- A motor sticks out of the back of a robot's elbow housing. The gap round it must be covered, and the housing's two printed halves held together at that end.
- Datum: the motor's axis and the housing's flat end face.
- Motor: 42.3 mm square with 4.5 mm corner cuts, standing out 12 mm. It hangs from its front end and must not be loaded here.
- End face: about 61 mm wide, reaching 24.5 mm to one side of the axis and 28.8 mm to the other. The halves meet on the middle plane, which runs through the motor's axis between these sides.
- Each half has two M3 threaded inserts, at x = ±25 mm and 6 mm from the middle plane.
- The motor's cable socket stands out at one side from 3.6 mm behind the end face.
- Load: knocks and handling. In plain view, 150 a year.

A closed ring ties the halves together in any direction, so I use one flat frame with two screws into each half. It cannot pass the cable socket from behind. It is slipped over the motor's front end before the motor goes in.

The frame is 58 x 51 mm with 11 mm corners. It lies inside the housing's outline except toward the two corners on the flat side, where the housing is rounder and the frame stands out by about 0.6 mm. Its edges are therefore broken before it is coated. Its opening leaves 0.3 mm all round the motor, small enough to look closed and enough not to carry it. The narrowest side is 3 mm wide, where the housing's flat side comes closest to the motor.

At 3 mm thick it stays flat between its screws and ends 0.6 mm short of the socket. Aluminium sheet does this without adding much weight to the moving arm. It is laser-cut with its 3.4 mm holes, needs no threads or bends, and is powder coated because it shows.

CAD program (FreeCAD, mm):

```python
"""Motor collar. Its z runs along the motor's axis: z = 0 is the collar's outer face, and the housing's end face lies at z = 3."""

import FreeCAD as App
import Part
from FreeCAD import Vector

NEMA17 = 42.3
NEMA17_CORNER = 4.5
ELBOW_BACK = -68
SEAM = 75.5
NECK_R = 28.3
ELBOW_ROWS = [  # along, half depth, near side, far side, fullness
    (ELBOW_BACK, 30.5, -24.5, 28.8, 4.7), (-54, 34.2, -24.5, 30.8, 5.3), (-38, 37.6, -24.5, 32.5, 5.8), (-19, 41.5, -24.4, 34.5, 6), (0, 43.5, -25.5, 35.5, 6),
    (19, 41.8, -27.5, 35.3, 5.6), (38, 35.8, -29, 33.2, 4.6), (57, 30.8, -29.2, 30.4, 3), (SEAM, NECK_R, -NECK_R, NECK_R, 2)]
COLLAR, COLLAR_R, COLLAR_T, COLLAR_BOLTS = (58, 51), 11, 3, [(x, y) for x in (-25, 25) for y in (-6, 6)]


def motor_outline(size, corner, play=0):
    h, c = size / 2 + play, size / 2 + play - corner
    points = [(h, -c), (h, c), (c, h), (-c, h), (-h, c), (-h, -c), (-c, -h), (c, -h), (h, -c)]
    return Part.Face(Part.makePolygon([Vector(x, y, 0) for x, y in points]))


CLEARANCE = {3: 3.4, 4: 4.5, 5: 5.5, 6: 6.6}

collar = Part.makeBox(COLLAR[0], COLLAR[1], COLLAR_T, Vector(-COLLAR[0] / 2, ELBOW_ROWS[0][2], 0))
collar = collar.makeFillet(COLLAR_R, [e for e in collar.Edges if e.BoundBox.ZLength > COLLAR_T / 2])
collar = collar.cut(motor_outline(NEMA17, NEMA17_CORNER, 0.3).extrude(Vector(0, 0, COLLAR_T)))
for x, y in COLLAR_BOLTS:
    collar = collar.cut(Part.makeCylinder(CLEARANCE[3] / 2, COLLAR_T, Vector(x, y, 0)))

result = collar
Part.show(result)
```
